Fourteen of these link the joints of a small indoor walking robot, 14,000 a year: each straddles a servo, turns about its axis and is bolted to the next bracket or disc of the limb. The servo has a 20 mm disc at each end of its axis, outer faces 52.5 mm apart, with four M3 threads on a 14 mm circle and a centre screw head up to 7.5 mm across; one disc drives with up to 1.47 N m, the other turns freely and floats 0.5 mm each way, and a neighbouring joint can add 1.47 N m sideways. That bracket or disc takes four M3 bolts on a 14 mm circle, centred midway between the servo's discs, whose nuts and ends stand up to 5 mm inside; the servo's near corners sweep a 13.5 mm radius, its lead bends out to about 19 mm from the axis, and pupils must be able to take the link off with the discs in place.

At 14,000 a year a progressive die pays, so the yoke is one 20 mm strip of 2 mm 5052, pierced, bent four times to a 2 mm inside radius and cut off. It is 52.5 mm wide inside; the free disc's float takes up scatter from bending.

Each cheek ends in an open fork 8.2 mm wide. It slides past the 7.5 mm screw head, so the discs stay on. Three screws hold each cheek.

The web's outer face is 22 mm from the axis. Inside, 20 mm clears the lead, and the bolt ends stay 1.5 mm off the servo's corners.

A sideways 1.47 N m gives about 66 MPa at the bolt row, against a yield of about 190 MPa. Drive torque is harder, as it enters by one cheek and twists half the web, where two spare holes leave only 15 mm of the strip. Sheet of 1.5 mm yields there at stall: 3 × 1,470 / (15 × 1.5²) = 131 MPa, against a shear yield of about 110 MPa. Hence the 2 mm sheet: 3 × 1,470 / (15 × 2²) = 74 MPa. A stall test must confirm it.

Two yokes bolted web to web are 4 mm thick, so that joint needs M3 × 8 bolts; they stand 4 mm inside.

The model, in build123d:

```python
"""Yoke: z = 0 is the web's outer face; the servo's axis runs along x at z = 22."""

from build123d import *

T = 2  # sheet; 1.5 would yield at the web's spare holes when the servo stalls
BEND_R = 2  # inside the bends
M3_HOLE = 3.2
SPARE_HOLE = 2.5
SERVO_H = 40.5
FACE = SERVO_H / 2
COLLAR = (11, 2.5)
BOSS = (10, 1)  # on the servo, under the free disc: diameter, height
SHAFT_L = 3.5
DISC_CIRCLE = 14
HORN_FLOOR = 1.5
HORN_FACE = FACE + COLLAR[1] + SHAFT_L + HORN_FLOOR
IDLER_T = 3
IDLER_FLOAT = 0.5
IDLER_FACE = FACE + BOSS[1] + IDLER_FLOAT + IDLER_T
STRAP_W = 20
YOKE_SPAN = HORN_FACE + IDLER_FACE
YOKE_H, YOKE_CORNER = 22, 6  # web to axis; legs of the slanted corners
FORK_W, FORK_PAST, FORK_R = 8.2, 4.5, 2.5
WEB_CENTRE_HOLE, WEB_SPARES = 6, (29, 10)


def symmetric(half):
    """A whole outline from the corners of its right half."""
    return [*half, *[(-x, *rest) for x, *rest in reversed(half)]]


def outline(*corners):
    """A face through corners (x, y) or (x, y, radius)."""
    with BuildSketch(mode=Mode.PRIVATE) as shape:
        Polygon(*[corner[:2] for corner in corners], align=None)
        for x, y, radius in (corner for corner in corners if len(corner) == 3):
            fillet(shape.vertices().sort_by_distance((x, y, 0))[0], radius)
    face = shape.sketch.face()
    return face if face.normal_at().Z > 0 else -face


def folded(*corners, thick=T, radius=BEND_R):
    """The section of bent sheet whose middle runs through the corners."""
    with BuildSketch(mode=Mode.PRIVATE) as section:
        with BuildLine():
            FilletPolyline(*corners, radius=radius + thick / 2)
        trace(line_width=thick)
    return section.sketch


DISC_HOLES = [(DISC_CIRCLE / 2, 0), (0, DISC_CIRCLE / 2), (0, -DISC_CIRCLE / 2), (-DISC_CIRCLE / 2, 0)]
WEB_BOLTS = [tuple(Vector(hole).rotate(Axis.Z, 45))[:2] for hole in DISC_HOLES]


def web_holes():
    """The web's holes: one in the centre, four for bolts on the same circle as the discs' threads, and four spares."""
    with BuildSketch(mode=Mode.PRIVATE) as holes:
        Circle(WEB_CENTRE_HOLE / 2)
        with Locations(*WEB_BOLTS):
            Circle(M3_HOLE / 2)
        with GridLocations(*WEB_SPARES, 2, 2):
            Circle(SPARE_HOLE / 2)
    return holes.sketch


x, top = (YOKE_SPAN + T) / 2, YOKE_H + FORK_PAST
with BuildPart() as yoke:
    extrude(Plane.XZ * folded(*symmetric([(x, top), (x, T / 2 + YOKE_CORNER), (x - YOKE_CORNER, T / 2)])), STRAP_W / 2, both=True)
    with BuildSketch(Plane.YZ):
        add(outline(*symmetric([(STRAP_W / 2, 0), (STRAP_W / 2, top, FORK_R), (FORK_W / 2, top, FORK_R), (FORK_W / 2, YOKE_H)])))
        with Locations((0, YOKE_H)):
            Circle(FORK_W / 2, mode=Mode.SUBTRACT)
            with PolarLocations(DISC_CIRCLE / 2, 3, 180, 180, endpoint=True):
                Circle(M3_HOLE / 2, mode=Mode.SUBTRACT)
            with PolarLocations(DISC_CIRCLE / 2, 2, 225, 90, endpoint=True):
                Circle(SPARE_HOLE / 2, mode=Mode.SUBTRACT)
    extrude(amount=x + T, both=True, mode=Mode.INTERSECT)
    extrude(web_holes(), T, mode=Mode.SUBTRACT)

result = yoke.part
```
